A satellite receiver with a compass stands on a thin mast above a drone's deck. This piece holds the mast's lower end. Heights are in mm above the deck.

- Mast: carbon tube 6 × 4, from height 6 to 191, bonded in. It has a 2.1 mm cross hole at height 18, running fore and aft, which sets the compass's heading.
- Deck: 2 mm sheet with three screw holes on a 10 mm radius, 120° apart, one of them straight to the drone's left of the mast. M3 × 8 screws come from below.
- The rotors shake the deck at 49 to 92 Hz. The mast's sway must stay below that; gripped up to height 30 it is estimated at 35 Hz.
- A knock on the receiver shouldn't snap the mast at once.
- The compass allows no magnetic material.
- 100 a year.

Sway decides how the mast is held. The 6.1 mm bore grips it only from height 6 to 30. Above that the bore opens to 8 mm, and the sleeve goes on to 72 mm with 1 mm of air around the tube. If it gripped all the way, the free length would drop from about 161 to 119 mm and the sway would rise to 35 × (161/119)^1.5 = 55 Hz, inside the rotors' range. As it is, the upper sleeve catches the mast after a knock.

The piece is round, so it is turned from aluminium 6061-T6, which is not magnetic. A 28 × 6 mm flange takes three M3 threads, which the 8 mm screws fill after passing the deck. The 8 mm drill's cone leads the mast into the narrow bore.

An M2 screw at height 18 crosses foot and mast: clearance on one side, thread on the other, and a small milled flat for its head.

The model, in build123d:

```python
"""Mast foot. z = 0 is the deck's upper face, and the drone's nose points to -y."""

import math
from build123d import *

MAST_D = 6
FOOT_H = 72
FOOT_D = 13
FOOT_FLANGE = (28, 6)
FOOT_SCREW_R = 10
FOOT_SEAT, FOOT_GRIP, FOOT_BORE = 6, 30, 8  # held only low down, the mast sways at about 35 Hz, under the rotors' 49 to 92
MAST_SCREW_Z, MAST_SCREW_FLAT = 18, 6.1  # the cross screw sets the compass's heading
FOOT_SCREWS = [(FOOT_SCREW_R * math.cos(math.radians(a)), FOOT_SCREW_R * math.sin(math.radians(a))) for a in (0, 120, 240)]
Y = Vector(0, 1, 0)
UP = Vector(0, 0, 1)
ON_BASE = (Align.CENTER, Align.CENTER, Align.MIN)


def on(point, normal):
    """The place at a point whose z is that normal."""
    return Plane(Vector(point), z_dir=normal).location


def rod(point, along, d, length, mode=Mode.ADD):
    with Locations(on(point, along)):
        Cylinder(d / 2, length, align=ON_BASE, mode=mode)


def hole(point, along, d, depth):
    rod(point, along, d, depth, Mode.SUBTRACT)


def outline(points, plane=Plane.XY, radius=0):
    with BuildSketch(plane) as sketch:
        Polygon(*points, align=None)
        if radius:
            fillet(sketch.vertices(), radius)
    return sketch.sketch


def turned(points):
    """Revolves (radius, z) points about z."""
    revolve(outline(points, Plane.XZ), Axis.Z)


def mast_foot_profile():
    (flange_d, flange_t), r = FOOT_FLANGE, FOOT_D / 2
    return [(0, 0), (flange_d / 2, 0), (flange_d / 2, flange_t), (r + 0.5, flange_t), (r, flange_t + 0.5), (r, FOOT_H - 1), (r - 1, FOOT_H), (0, FOOT_H)]


with BuildPart() as p:
    turned(mast_foot_profile())
    hole((0, 0, FOOT_SEAT), UP, MAST_D + 0.1, FOOT_H)
    hole((0, 0, FOOT_GRIP), UP, FOOT_BORE, FOOT_H)
    with Locations((0, 0, FOOT_GRIP)):  # the drill's point leads the mast in
        Cone(0, FOOT_BORE / 2, FOOT_BORE / 2 * math.tan(math.radians(20)), align=(Align.CENTER, Align.CENTER, Align.MAX), mode=Mode.SUBTRACT)
    hole((0, -MAST_SCREW_FLAT, MAST_SCREW_Z), -Y, 4.5, 1)
    hole((0, 0, MAST_SCREW_Z), -Y, 2.1, FOOT_D)
    hole((0, 0, MAST_SCREW_Z), Y, 2, FOOT_D)
    for x, y in FOOT_SCREWS:
        hole((x, y, 0), UP, 3, FOOT_FLANGE[1])

result = p.part
```
